- Wheel centre for a small classroom robot; it joins a rubber tyre to a servo's output shaft.
- Datum: the shaft's outer end. Outboard is positive.
- The shaft has a 5.8 mm spline with 25 teeth, standing 4 mm out of the servo. A 2 mm pilot hole runs 7 mm into its end.
- The tyre's middle plane is at +8.5 mm. Its bore is 21.0 mm across and 7 mm wide, widening to 9 mm at 24 mm diameter. Beyond that the tyre is 13 mm wide.
- Nothing of the hub may stand past the tyre's outer side, at +15 mm.
- Load: 2.5 N of weight, and 0.05 N m when the tyre slips.
- Pupils fit and remove the wheel with a screwdriver, and pull the tyre on by hand.
- 10,000 a year.

The spline, the tyre's seat and the spokes come out of one mould in ABS, which suits 10,000 a year. The socket takes 3.4 mm of the shaft's 4 mm, so the hub seats on the shaft's end and stays 0.6 mm off the servo. A flared mouth helps the teeth to find each other.

A 2.6x18 screw passes through the boss from a recess at +12.3 mm. It enters the shaft by 5.7 mm, over two diameters.

The rim's bed is 21.6 mm across, so the 21.0 mm tyre grips it, between flanges of 24 mm. Two slides in the mould form this bed, since the flanges would lock it on a straight pull. Six spokes, 3.7 mm wide and 2.3 mm thick, join rim and boss. The mould parts under them, and the rim's bore, the boss and the windows between the spokes have 1° of draft or more away from that plane.

CAD program (FreeCAD, mm):

```python
"""Hub. Six-spoked wheel hub. z = 0 is the floor of the splined socket; the two flanges keep the tyre."""

import math
import FreeCAD as App
import Part
from FreeCAD import Vector

RIM_D, RIM_W, RIM_BED_D, RIM_BORE, RIM_LIP = 24, 11, 21.6, 18.6, 1
RIM_STEPS = ((21.6, 0.6), (20, 1.3))  # diameter and depth of the rings in the outer face
WHEEL_MID = 8.5  # from the end of the servo's spline
SPOKES, SPOKE_W, SPOKE_FROM, SPOKE_TO, WINDOW_R = 6, 3.7, 10, 12.3, 0.7
BOSS_D, BOSS_TOP, HUB_SOCKET, HUB_HOLE = 8.6, 13, 3.4, 2.8
SEAT_D, SEAT_Z = 6.6, 12.3  # the wheel screw's flange lies in a recess, and the screw enters the shaft by two diameters
DRAFT = 1
SERVO_SPLINE = (5.8, 25)
SPLINE_DEEP = 0.25


def polar(r, angle, z=0):
    """The point at a radius and an angle in degrees."""
    return Vector(r * math.cos(math.radians(angle)), r * math.sin(math.radians(angle)), z)


def spline_face(d, teeth):
    """A servo spline's V teeth."""
    points = [polar(d / 2 - SPLINE_DEEP * (k % 2), k * 180 / teeth) for k in range(2 * teeth)]
    return Part.Face(Part.makePolygon(points + points[:1]))


def revolved(points):
    """A profile of (radius, z) points, turned about the z axis."""
    points = [Vector(r, 0, z) for r, z in points]
    return Part.Face(Part.makePolygon(points + points[:1])).revolve(Vector(0, 0, 0), Vector(0, 0, 1), 360)


def window_wire(grow, z):
    """The outline of the window about the x axis, with its sides moved outwards by grow."""
    half, r = 180 / SPOKES, WINDOW_R + grow
    side = half + 90  # direction from the window to the spoke beside it
    inset, arc_r = SPOKE_W / 2 + WINDOW_R, bore - 0.2 - WINDOW_R
    end = half - math.degrees(math.asin(inset / arc_r))
    # centres of the three corner rounds
    tip = Vector(inset / math.sin(math.radians(half)), 0, z)
    left, right = polar(arc_r, end, z), polar(arc_r, -end, z)

    def corner(centre, start, stop):
        return [centre + polar(r, a) for a in (start, (start + stop) / 2, stop)]

    a = corner(tip, 360 - side, side)
    b = corner(left, side, end)
    c = corner(right, -end, -side)
    return Part.Wire([
        Part.Arc(*a).toShape(),
        Part.LineSegment(a[2], b[0]).toShape(),
        Part.Arc(*b).toShape(),
        Part.Arc(b[2], Vector(arc_r + r, 0, z), c[0]).toShape(),
        Part.Arc(*c).toShape(),
        Part.LineSegment(c[2], a[0]).toShape(),
    ])


lean, spline = math.tan(math.radians(DRAFT)), spline_face(*SERVO_SPLINE)
inner, outer, bore = WHEEL_MID - RIM_W / 2, WHEEL_MID + RIM_W / 2, RIM_BORE / 2
(step_1, deep_1), (step_2, deep_2) = RIM_STEPS

rim = revolved([
    (bore + lean * (SPOKE_FROM - inner), inner), (RIM_D / 2, inner), (RIM_D / 2, inner + RIM_LIP), (RIM_BED_D / 2, inner + 2 * RIM_LIP),
    (RIM_BED_D / 2, outer - 2 * RIM_LIP), (RIM_D / 2, outer - RIM_LIP), (RIM_D / 2, outer), (step_1 / 2, outer), (step_1 / 2, outer - deep_1),
    (step_2 / 2, outer - deep_1), (step_2 / 2, outer - deep_2), (bore + lean * (outer - deep_2 - SPOKE_FROM), outer - deep_2), (bore, SPOKE_FROM),
])
boss = revolved([
    (0, -HUB_SOCKET), (BOSS_D / 2 - lean * (SPOKE_FROM + HUB_SOCKET), -HUB_SOCKET), (BOSS_D / 2, SPOKE_FROM),
    (BOSS_D / 2 - 0.1, BOSS_TOP - 0.4), (BOSS_D / 2 - 0.5, BOSS_TOP), (0, BOSS_TOP),
])
disc = Part.makeCylinder(step_2 / 2, SPOKE_TO - SPOKE_FROM, Vector(0, 0, SPOKE_FROM))
hub = rim.multiFuse([boss, disc]).removeSplitter()

window_draft = (SPOKE_TO - SPOKE_FROM) * math.tan(math.radians(2 * DRAFT))
window = Part.makeLoft([window_wire(0, SPOKE_FROM), window_wire(window_draft, SPOKE_TO)], True, True)
for k in range(SPOKES):
    hub = hub.cut(window.rotated(Vector(0, 0, 0), Vector(0, 0, 1), (k + 0.5) * 360 / SPOKES))

hub = hub.cut(Part.makeCone(HUB_HOLE / 2, HUB_HOLE / 2 + lean * BOSS_TOP, BOSS_TOP))
hub = hub.cut(Part.makeCone(SEAT_D / 2, SEAT_D / 2 + 0.1, BOSS_TOP - SEAT_Z, Vector(0, 0, SEAT_Z)))
hub = hub.cut(spline.extrude(Vector(0, 0, -HUB_SOCKET)))  # standard servo spline
hub = hub.cut(Part.makeCone(SERVO_SPLINE[0] / 2 + 0.15, SERVO_SPLINE[0] / 2 - 0.35, 0.5, Vector(0, 0, -HUB_SOCKET)))

result = hub.removeSplitter()
Part.show(result)
```
